We need the panel that closes each end of the food cabin, in front of the mast. One design should serve front and rear.

Depths are from the mast's face, widths from its centre line, heights from the floor. The mast has M5 threads at ±23 mm, at 392.5, 612.5, 832.5, 1,052.5 and 1,074 mm. Behind the panel an outer shell closes the column. Its side walls are 124 mm out inside, lean in 1 degree, and need M4 fixings 16 mm behind the mast's face at 420, 560, 880 and 1,015 mm. The rear shell's ceiling is at 1,089 mm with 21 mm corners; the front shell is higher, and a plate of its own closes it above the panel.

At the front, door fittings 60 mm high pass the sides at 480, 720 and 960 mm, where 70 mm rubber guards cap the panel's edge. At the rear only a 20 mm door magnet passes each side, at 720 mm. Spills must drip between the deck's kerb, 4 mm into the cabin and 363 mm high, and a lid that starts at 14 mm. 2,000 a year.

One folded sheet can be wall, drip edge and fixing frame at once. It is 2 mm aluminium, laser cut, bent and powder coated for daily wiping.

The wall is 239 mm wide and lies flat on the mast, with ten 5.5 mm holes for its threads. Each side has four flanges, 28 mm deep and bent to the shell's 1 degree lean, so the shell lies flat on them. Each flange takes one M4 clinch nut, since 2 mm is too thin to tap. Between the flanges are three gaps 72 mm high, which pass the door fittings and take the 70 mm guards. At the rear the middle gap passes the magnet, so one piece does for both.

But the rear has no guards, and between the flanges the wall ends 4.5 mm short of the shell (124 - 119.5). Six slits 72 mm high stay open there, so the panel doesn't yet close the rear end. Each slit needs a rubber strip 2 mm thick, 16 mm wide and 80 mm high, bonded to the wall's cabin side from 110 to 126 mm out, so that it laps over the shell's edge.

At the bottom the sheet turns out 60 degrees into the cabin. Its tip is about 12 mm from the mast, so drops fall between kerb and lid. The top ends at 1,088 mm with 18 mm corners, just inside the rear shell.

CAD program (FreeCAD, mm):

```python
"""Liner. Drawn in the front column: z is the height from the floor, the mast's face is y = -152, and the cabin lies towards +y.
Its flanges lie against the shell's side walls, between the hinge arms."""

import math
import FreeCAD as App
import Part
from FreeCAD import Vector

WALL = 3
DRAFT = 1
DRIP_Z = 372
DRIP_L = 12
DRIP_ANGLE = 60
COLUMN_HALF = 127
CABIN_Y = 150                                               # the wall's cabin side is y = -CABIN_Y
SPINE_Z1, SPINE_CORNER = 1092, 24
SIDE_SCREW_Y, SIDE_SCREW_Z = 168, (420, 560, 880, 1015)
LINER_CORNER = COLUMN_HALF - WALL - math.tan(math.radians(DRAFT))
SHELF_PITCH = 220
SHELF_Z0 = 400
SHELF_Z = [SHELF_Z0 + k * SHELF_PITCH for k in range(4)]    # the fourth is the roof
LEDGE_SCREW_X = 23
LEDGE_SCREW_Z = -7.5
DOOR_Z0 = 380
DOOR_Z1 = 1060
DOOR_MID = (DOOR_Z0 + DOOR_Z1) / 2
HINGE_PITCH = 240
HINGE_Z = [DOOR_MID + k * HINGE_PITCH for k in (-1, 0, 1)]
HINGE_H = 60
THIN = 2
LINER_SCREW_Z = 1074
CLEAR = {3: 3.4, 4: 4.5, 5: 5.5, 6: 6.6}                    # ISO 273 medium
CLINCH_HOLE = {3: 4.2, 4: 5.4}                              # self-clinching standoffs and nuts
SIDES = (-1, 1)


def sin(degrees):
    return math.sin(math.radians(degrees))


def cos(degrees):
    return math.cos(math.radians(degrees))


def tan(degrees):
    return math.tan(math.radians(degrees))


def polar(r, degrees, about=(0, 0)):
    return about[0] + r * cos(degrees), about[1] + r * sin(degrees)


def rounded(points, radii):
    """A flat face with a radius at each corner, 0 for a sharp one."""
    starts, ends, arcs = [], [], []
    for i, (p, r) in enumerate(zip(points, radii)):
        if r == 0:
            starts.append(p)
            ends.append(p)
            arcs.append(None)
            continue
        a = (points[i - 1] - p).normalize()
        b = (points[(i + 1) % len(points)] - p).normalize()
        half = a.getAngle(b) / 2
        start = p + a * (r / math.tan(half))
        end = p + b * (r / math.tan(half))
        middle = p + (a + b).normalize() * (r / math.sin(half) - r)
        starts.append(start)
        ends.append(end)
        arcs.append(Part.Arc(start, middle, end).toShape())
    edges = []
    for i, arc in enumerate(arcs):
        if arc is not None:
            edges.append(arc)
        edges.append(Part.LineSegment(ends[i], starts[(i + 1) % len(points)]).toShape())
    return Part.Face(Part.Wire(edges))


def bent(corners, t, along):
    """A strip t thick on the left of a line of corners, bent to an inner radius of t, extruded along a vector."""
    normal = Vector(along).normalize()
    lefts = [normal.cross(b - a).normalize() for a, b in zip(corners, corners[1:])]
    pairs = list(zip([lefts[0], *lefts], [*lefts, lefts[-1]]))
    far = [c + (a + b) * (t / (1 + a.dot(b))) for c, (a, b) in zip(corners, pairs)]
    near_radii, far_radii = [0], [0]
    for a, b in pairs[1:-1]:
        left_turn = a.cross(b).dot(normal) > 0
        near_radii.append(2 * t if left_turn else t)
        far_radii.append(t if left_turn else 2 * t)
    near_radii.append(0)
    far_radii.append(0)
    return rounded(corners + far[::-1], near_radii + far_radii[::-1]).extrude(along)


def side_screw_places(inset=0):
    """Where screws go through the shell's side walls into the liner's flanges."""
    x = COLUMN_HALF - (SIDE_SCREW_Y - CABIN_Y + 1) * tan(DRAFT)
    places = []
    for side in SIDES:
        way = Vector(side * cos(DRAFT), -sin(DRAFT), 0)
        for z in SIDE_SCREW_Z:
            places.append((Vector(side * x, -SIDE_SCREW_Y, z) - way * inset, way))
    return places


def hole(at, way, radius, depth):
    """A cutter that reaches depth to each side of a place."""
    return Part.makeCylinder(radius, 2 * depth, at - way * depth, way)


LINER_EDGE = LINER_CORNER - 2 * THIN - 0.5

bottom, top, depth = DRIP_Z + 5, SPINE_Z1 - WALL - 1, 28
ends = [SHELF_Z0, *[z + side * (HINGE_H / 2 + 6) for z in HINGE_Z for side in SIDES], DOOR_Z1]
corner, tip, wide = LINER_CORNER, LINER_CORNER - depth * tan(DRAFT), 2 * LINER_EDGE

top_radius = SPINE_CORNER - 2 * WALL
web = rounded([
    Vector(-wide / 2, -CABIN_Y, bottom),
    Vector(wide / 2, -CABIN_Y, bottom),
    Vector(wide / 2, -CABIN_Y, top),
    Vector(-wide / 2, -CABIN_Y, top),
], [0, 0, top_radius, top_radius]).extrude(Vector(0, -THIN, 0))

drip_line = [polar(DRIP_L, DRIP_ANGLE - 90, (-CABIN_Y, DRIP_Z)), (-CABIN_Y, DRIP_Z), (-CABIN_Y, bottom)]
strips = [bent([Vector(-wide / 2, y, z) for y, z in drip_line], THIN, Vector(wide, 0, 0))]

flange_line = [(tip, -CABIN_Y - depth), (corner, -CABIN_Y), (-corner, -CABIN_Y), (-tip, -CABIN_Y - depth)]
for z0, z1 in zip(ends[::2], ends[1::2]):
    strips.append(bent([Vector(x, y, z0) for x, y in flange_line], THIN, Vector(0, 0, z1 - z0)))

liner = web.multiFuse(strips).removeSplitter()

holes = []
for z in [z + LEDGE_SCREW_Z for z in SHELF_Z] + [LINER_SCREW_Z]:
    for x in (-LEDGE_SCREW_X, LEDGE_SCREW_X):
        holes.append(hole(Vector(x, -CABIN_Y - THIN, z), Vector(0, 1, 0), CLEAR[5] / 2, 2 * THIN))
for at, way in side_screw_places(WALL):
    holes.append(hole(at, way, CLINCH_HOLE[4] / 2, 2 * THIN))

result = liner.cut(holes)
Part.show(result)
```
